Each of 384 wells, 24 by 16 at 4.5 mm pitch about the plate's centre, must hold 110 µL of watery sample with 2 mm of dry wall above, and pass a 2.5 mm beam of visible light vertically through its floor. Heights from the bench: the top is at 14.35 mm, the 127.76 x 85.48 mm foot flange ends at 2.41 mm, and a lid for bodies up to 124.5 x 82.3 mm, keyed by two 6 mm, 45-degree corners at column 1, reaches down to 7.85 mm; the foot also drops over other plates' tops, from 122.5 x 80.5 mm up to that size, which must not touch the floors. Robot fingers 18 mm wide squeeze the middles of the long sides with 26 N and need 5 mm of height, spinning sends 1,040 N down through the foot, and 500,000 plates a year are wanted, each under 75 g.

Clear floors and half a million a year point to one injection moulding in medical crystal polystyrene, with no joint to leak. Square wells, 3.7 mm at the mouth and 11.5 mm deep with 1 degree of taper, hold 138 µL, so 110 µL leaves 2.2 mm dry. Their flat floors are 3.3 mm wide, wider than the beam, and 1.35 mm thick.

A solid border would bring the plate to about 83 g. Hollowed to 1.2 mm walls and ribbed in line with the dividers, it weighs 64 g. Rounded rib roots ease the spin load, which still needs a test.

The flange rises to 6.1 mm for 21 mm at each grip, below the lid, and the middle rib props the wall behind. Sixteen lugs in the foot leave 124.76 x 82.48 mm for the largest top, if its corners are rounded. Ledge, the other ribs and a guard rim land together 1.1 mm up, keeping the floors 0.4 mm clear.

The model, in CadQuery:

```python
"""Plate."""

from math import radians, sqrt, tan
import cadquery as cq

LENGTH, WIDTH, FOOT_R = 127.76, 85.48, 3.18
FLANGE_H, LEDGE = 2.41, 1.75
RAISED_L, RAISED_H = 21, 6.1  # gripper faces at the middle of the long sides
RAISED_WALL = 1.5
HEIGHT = 14.35
BODY_L, BODY_W = LENGTH - 2 * LEDGE, WIDTH - 2 * LEDGE
CHAMFER, BODY_R, EDGE_R = 6, 1.8, 0.3
WALL, DRAFT = 1.2, 1
INSIDE_R, NOOK_R = 0.4, 0.8  # inside corners, level and upright
DECK_Z = HEIGHT - WALL  # underside of the deck
STACK_Z = 1.1  # underside of the ledge, ribs and guard rim, which rest on the plate below
COLUMNS, ROWS, PITCH = 24, 16, 4.5
MOUTH = 3.7
WELL_R = 0.5  # corners, against wicking
WELL_DEPTH = 11.5  # 138 microlitres to the brim, 110 in use
FLOOR = 1.35  # flat optical floor, 1.5 clear of the bench and 0.4 of the plate below
FLOOR_Z = HEIGHT - WELL_DEPTH
WINDOW_Z = FLOOR_Z - FLOOR
FIELD_L, FIELD_W = (COLUMNS - 1) * PITCH + MOUTH, (ROWS - 1) * PITCH + MOUTH
RIM_SLOPE = 20  # inner face of the guard rim round the windows
DIMPLE_D, DIMPLE_H = 2.1, 0.63  # sinks the gate's scar, under the middle crossing and between its four windows
RIB, RIB_DRAFT, ROOT_R = 0.9, 0.5, 0.3  # thickness at the deck, 0.69 at the lower edge
PROP, PROP_Z = 1.2, 1.5  # thickness and lower edge of the middle rib, which takes the gripper's pinch
RIB_PITCH = 2 * PITCH
SIDE_RIBS = [i * RIB_PITCH for i in range(-5, 6) if i]
END_RIBS = {-1: (-RIB_PITCH, RIB_PITCH), 1: (-2 * RIB_PITCH, 2 * RIB_PITCH)}  # left pair, right pair
END_RIB_L = (BODY_L - WALL) / 2
HOLLOW_L = 2 * (RIB_PITCH + DECK_Z * tan(radians(RIB_DRAFT))) - RIB  # behind the raised flanges, flush with the ribs at their ends
LUG_R, LUG_TIP_R, LUG_PROUD = 0.6, 0.45, 0.3  # tapered, as a lead-in
LUG_INSET = WALL + LUG_PROUD - LUG_R
SIDE_LUGS = [i * RIB_PITCH for i in (-5, -2, 2, 5)]
END_LUGS = [-30, -RIB_PITCH, RIB_PITCH, 30]


def rounded(length, width, radius):
    """A rectangle with rounded corners."""
    return cq.Sketch().rect(length, width).vertices().fillet(radius).reset()


def hanging(length, width, top, bottom, taper, corner_r=0):
    """A block that narrows from its size at top down to bottom: a well, the well block or a rib."""
    block = cq.Workplane("XY", origin=(0, 0, top)).rect(length, width).extrude(bottom - top, taper=taper)
    if corner_r:
        block = block.edges("not #Z").fillet(corner_r)
    return block


def inside_corners(body):
    """The sharp concave edges of a body."""
    solid = body.solids().val()

    def concave(edge):
        middle = edge.positionAt(0.5)
        a, b = [face.normalAt(middle).normalized() for face in edge.ancestors(solid, "Face").Faces()]
        return a.getAngle(b) > radians(10) and solid.isInside(middle + (a - b) * 0.02)

    return body.edges().filter(concave)


# Flange, and its raised middle
plate = cq.Workplane("XY").placeSketch(rounded(LENGTH, WIDTH, FOOT_R)).extrude(FLANGE_H, taper=DRAFT)
plate = plate.union(cq.Workplane("XY").rect(RAISED_L, WIDTH).extrude(RAISED_H, taper=DRAFT))

# Body, chamfered at the column 1 end; 1.3 of the flange stays flat beside its root
x, y = BODY_L / 2, BODY_W / 2
plate = plate.union(
    cq.Workplane("XY", origin=(0, 0, FLANGE_H))
    .moveTo(x - BODY_R, y)
    .lineTo(CHAMFER - x, y)
    .lineTo(-x, y - CHAMFER)
    .lineTo(-x, CHAMFER - y)
    .lineTo(CHAMFER - x, -y)
    .lineTo(x - BODY_R, -y)
    .tangentArcPoint((x, BODY_R - y), relative=False)
    .lineTo(x, y - BODY_R)
    .tangentArcPoint((x - BODY_R, y), relative=False)
    .close()
    .extrude(HEIGHT - FLANGE_H, taper=DRAFT)
)
plate = inside_corners(plate).fillet(INSIDE_R)
plate = plate.faces(">Z").edges().fillet(EDGE_R)

# All three are hollow from below
plate = plate.cut(
    cq.Workplane("XY")
    .placeSketch(rounded(LENGTH - 2 * WALL, WIDTH - 2 * WALL, FOOT_R - WALL))
    .extrude(STACK_Z, taper=DRAFT)
)
plate = inside_corners(plate).fillet(INSIDE_R)
plate = plate.cut(
    cq.Workplane("XY")
    .placeSketch(rounded(HOLLOW_L, WIDTH - 2 * RAISED_WALL, NOOK_R))
    .extrude(RAISED_H - WALL, taper=RIB_DRAFT)
)
x, y = BODY_L / 2 - WALL, BODY_W / 2 - WALL
room_r = BODY_R - WALL
leg = CHAMFER - (2 - sqrt(2)) * WALL  # of the chamfer, inside the wall
nook = NOOK_R * tan(radians(22.5))  # from a chamfer's corner to the ends of its rounding
skew = nook / sqrt(2)
plate = plate.cut(
    cq.Workplane("XY", origin=(0, 0, STACK_Z))
    .moveTo(x - room_r, y)
    .lineTo(leg - x + nook, y)
    .tangentArcPoint((leg - x - skew, y - skew), relative=False)
    .lineTo(skew - x, y - leg + skew)
    .tangentArcPoint((-x, y - leg - nook), relative=False)
    .lineTo(-x, leg - y + nook)
    .tangentArcPoint((skew - x, leg - y - skew), relative=False)
    .lineTo(leg - x - skew, skew - y)
    .tangentArcPoint((leg - x + nook, -y), relative=False)
    .lineTo(x - room_r, -y)
    .tangentArcPoint((x, room_r - y), relative=False)
    .lineTo(x, y - room_r)
    .tangentArcPoint((x - room_r, y), relative=False)
    .close()
    .extrude(DECK_Z - STACK_Z, taper=DRAFT)
)

# Well block, hung from the deck
plate = plate.union(hanging(FIELD_L + 2 * WALL, FIELD_W + 2 * WALL, HEIGHT, STACK_Z, DRAFT, WELL_R + WALL))
plate = plate.edges().filter(lambda e: abs(e.Center().z - DECK_Z) < INSIDE_R).fillet(INSIDE_R)

# Ribs, whose lower edges carry the plate on the smallest SBS top
side_rib = hanging(RIB, BODY_W - WALL, DECK_Z, STACK_Z, RIB_DRAFT).val()
plate = plate.union(
    cq.Workplane("XY").pushPoints([(x, 0) for x in SIDE_RIBS]).eachpoint(lambda loc: side_rib.moved(loc))
)
end_rib = hanging(END_RIB_L, RIB, DECK_Z, STACK_Z, RIB_DRAFT).val()
plate = plate.union(
    cq.Workplane("XY")
    .pushPoints([(end * END_RIB_L / 2, y) for end, ys in END_RIBS.items() for y in ys])
    .eachpoint(lambda loc: end_rib.moved(loc))
)

# The middle rib runs on through the hollow of both raised flanges, and props them
plate = plate.union(hanging(PROP, BODY_W - WALL, DECK_Z, PROP_Z, RIB_DRAFT))
prop = hanging(PROP, WIDTH - RAISED_WALL, DECK_Z, PROP_Z, RIB_DRAFT)
plate = plate.union(
    prop.intersect(cq.Workplane("XY").box(2 * PROP, WIDTH, RAISED_H - WALL, centered=(True, True, False)))
)
plate = inside_corners(plate).fillet(ROOT_R)

# Stacking lugs, sunk in the foot's wall
along_side = [(x, side * (WIDTH / 2 - LUG_INSET)) for side in (-1, 1) for x in SIDE_LUGS]
along_end = [(side * (LENGTH / 2 - LUG_INSET), y) for side in (-1, 1) for y in END_LUGS]
lug = cq.Solid.makeCone(LUG_TIP_R, LUG_R, STACK_Z)
plate = plate.union(
    cq.Workplane("XY").pushPoints(along_side + along_end).eachpoint(lambda loc: lug.moved(loc))
)

# The windows lie back inside a guard rim, and the gate's scar behind them
plate = plate.cut(
    cq.Workplane("XY", origin=(0, 0, WINDOW_Z))
    .placeSketch(rounded(FIELD_L, FIELD_W, WELL_R))
    .extrude(STACK_Z - WINDOW_Z, taper=-RIM_SLOPE)
)
plate = plate.cut(cq.Workplane(obj=cq.Solid.makeCone(DIMPLE_D / 2, 0, DIMPLE_H, cq.Vector(0, 0, WINDOW_Z))))

# Wells; the floors keep a crisp edge, so that all of each is flat to read through
well = hanging(MOUTH, MOUTH, HEIGHT, FLOOR_Z, DRAFT, WELL_R).val()
plate = plate.cut(
    cq.Workplane("XY").rarray(PITCH, PITCH, COLUMNS, ROWS).eachpoint(lambda loc: well.moved(loc))
)

result = plate
```
